This is the floor plate under one of the two front legs of a welding positioner. Measure from the machine's centreline and from the line where the plate joins the main floor plate. That plate is 12 mm thick, and its edge runs straight across the machine to 347 mm off the centreline on each side; this leg joins it from 187 to 347 mm. The leg runs forward and outward at 25°. A 10 mm upright web stands on it; the web's inner face starts 319 mm off the centreline at the joint and ends 1,338 mm ahead of it. A 7/8 in floor anchor stands 899 mm off the centreline and 1,389 mm ahead of the joint. If the floor touches only at the toe, the foot carries 26 kN and the plate is pulled with about 200 kN at the joint. It stands on concrete indoors. We need 60 a year, half of them for the other side.

The pull at the joint settles the section. A strip 145 mm wide and 12 mm thick has 1,740 mm², so 200 kN gives 115 MPa, about half the yield of S235. The thickness also matches the plate it joins.

The toe is weaker. The plate runs 72 mm past the web's end, and 26 kN at its front edge would bend it there with 1.87 kN m. That is about 540 MPa, more than twice the yield. So before the machine is loaded, the fitter packs any gap under the foot with steel shims, slotted round the anchor, across its full width and from the front edge to at least 50 mm behind the web's end. The load then goes straight up into the web. A 0.1 mm feeler must not enter under the web's end: a gap of that size lets the toe bend to about 73 MPa, but 0.3 mm brings it close to yield.

The joint must carry that whole pull, so it is a full-penetration butt weld. The edge is bevelled 30° from both faces down to a 2 mm root. Because the bevels are equal, the same plate turned over serves the other leg, and one cutting program covers both.

Cutting the legs apart from the main floor plate lets these narrow strips nest on a sheet, where a one-piece floor plate would leave a large empty middle.

The anchor hole is 38 mm, which gives a 22 mm bolt room for a badly drilled floor. It lies ahead of the web's end, so a spanner can reach the nut. The plate is laser-cut, bevelled along the joint in a second operation, deburred and painted with the base.

CAD program (build123d, mm):

```python
"""Leg sole, drawn for the right leg: x from the machine's centreline, the joint at y = 1000, forward toward -y, the floor at z = 0."""

from math import cos, radians, sin, tan
from build123d import *

def polar(r, angle, centre=(0, 0)):
    return (centre[0] + r * cos(radians(angle)), centre[1] + r * sin(radians(angle)))


SOLE_T = 12  # too thin to carry the foot's load from its front edge, so the foot is packed with shims to behind the web's end
LEG_TIP, LEG_ANGLE, LEG_W = (865, -454), 25, 145  # inner front corner of the right foot
ANCHOR_D = 38
ANCHOR_AT = (45, 58)
BASE_SPLIT_Y = 1000
BASE_WING = 700
ROOT_FACE, BEVEL = 2, 30  # the joint to the main floor plate is a double-V butt weld of full penetration


def drilled(d, places):
    """Round holes in the sketch that is open."""
    with Locations(*places):
        Circle(d / 2, mode=Mode.SUBTRACT)


def leg(u, v):
    """A place on the right leg: u back from its tip, v out from its inner edge."""
    return polar(v, LEG_ANGLE, polar(u, 90 + LEG_ANGLE, LEG_TIP))


def leg_at(y, v):
    return leg((y - leg(0, v)[1]) / cos(radians(LEG_ANGLE)), v)


def weld_bevels(y, t, way):
    """What both bevels of a butt weld take off a plate's edge at y; the plate lies toward way."""
    with BuildSketch(Plane.YZ) as bevels:
        for side in (-1, 1):
            root, rise = (t + side * ROOT_FACE) / 2, t / 2
            Polygon(*[(y, root), (y + way * rise * tan(radians(BEVEL)), root + side * rise), (y - way, root + side * rise), (y - way, root)][:: side * way], align=None)
    return bevels.sketch


with BuildPart() as sole:
    with BuildSketch():
        Polygon(leg(0, 0), leg(0, LEG_W), leg_at(BASE_SPLIT_Y, LEG_W), leg_at(BASE_SPLIT_Y, 0), align=None)
        drilled(ANCHOR_D, [leg(*ANCHOR_AT)])
    extrude(amount=SOLE_T)
    extrude(weld_bevels(BASE_SPLIT_Y, SOLE_T, -1), amount=BASE_WING, both=True, mode=Mode.SUBTRACT)

result = sole.part
```
